A brick-built robot hand needs a straight tie that joins parts over eight places on an 8 mm grid. Snap pins enter from either face. Their shanks are 4.8 mm, their collars are 5.7 mm across and sink 0.65 mm into each part, and their lips need a recess at the far face to catch in. Layers are stacked every 8 mm and other ties may lie alongside at 8 mm, so neither direction has more room than that. In the hardest place, counting from the first hole, it is held at 0, 24 and 48 mm, while finger towers pull with up to 20 N along the pins at 8 and 40 mm. Yearly need: 180,000, pressed together and pulled apart by children.

Eight 4.9 mm holes at 8 mm pitch make a bar 63.4 mm long with round ends. It is 7.8 mm thick and 7.4 mm wide, which leaves clearance to its neighbours in both directions. Each hole has a recess 0.7 mm deep and about 6 mm wide at both faces, so either face takes a collar or a pin's lips.

The 20 N acts 8 mm from one support on a 24 mm span: 20 x 8 x 16 / 24 = 107 N mm. The section through a hole has a modulus of about 20 mm³, so the stress is 5 MPa, far below ABS's yield.

The volume pays for an injection mould. It parts in mid-thickness, and the sides taper 0.7° both ways from there, so the bar has no top or bottom.

The model, in CadQuery:

```python
"""Beam 8."""

import cadquery as cq

U = 8.0  # grid pitch
BEAM_W = 7.4
BEAM_T = 7.8
HOLE_D, RECESS_D, RECESS_H = 4.9, 6.0, 0.7
SEAM = 0.1
LEAD_IN = 0.4
DRAFT = 0.7


def turned(*side):
    """A solid about Z from the (radius, z) points of its side."""
    return (
        cq.Workplane("XZ")
        .polyline([(0, side[0][1]), *side, (0, side[-1][1])])
        .close()
        .revolve(360, (0, 0, 0), (0, 1, 0))
    )


def pin_hole(thick=BEAM_T):
    """What a pin hole takes out: the bore, and a recess for the collar at each end."""
    land, out = thick / 2 - RECESS_H, thick / 2 + SEAM / 2
    side = [
        (HOLE_D / 2, land - LEAD_IN / 2),
        (HOLE_D / 2 + LEAD_IN / 2, land),
        (RECESS_D / 2 - SEAM / 2, land),
        (RECESS_D / 2, out),
    ]
    return turned(*[(r, -z) for r, z in reversed(side)], *side)


def slab(length, width, thick):
    """An outline thickened both ways, with draft from the parting in its middle."""
    return (
        cq.Workplane("XY")
        .center(length / 2, 0)
        .slot2D(length + width, width)
        .extrude(thick / 2, taper=DRAFT)
        .mirror("XY", union=True)
    )


count = 8
thick = BEAM_T
width = BEAM_W

length = (count - 1) * U
part = slab(length, width, thick)
hole = pin_hole(thick)
for k in range(count):
    part = part.cut(hole.translate((k * U, 0, 0)))

result = part
```
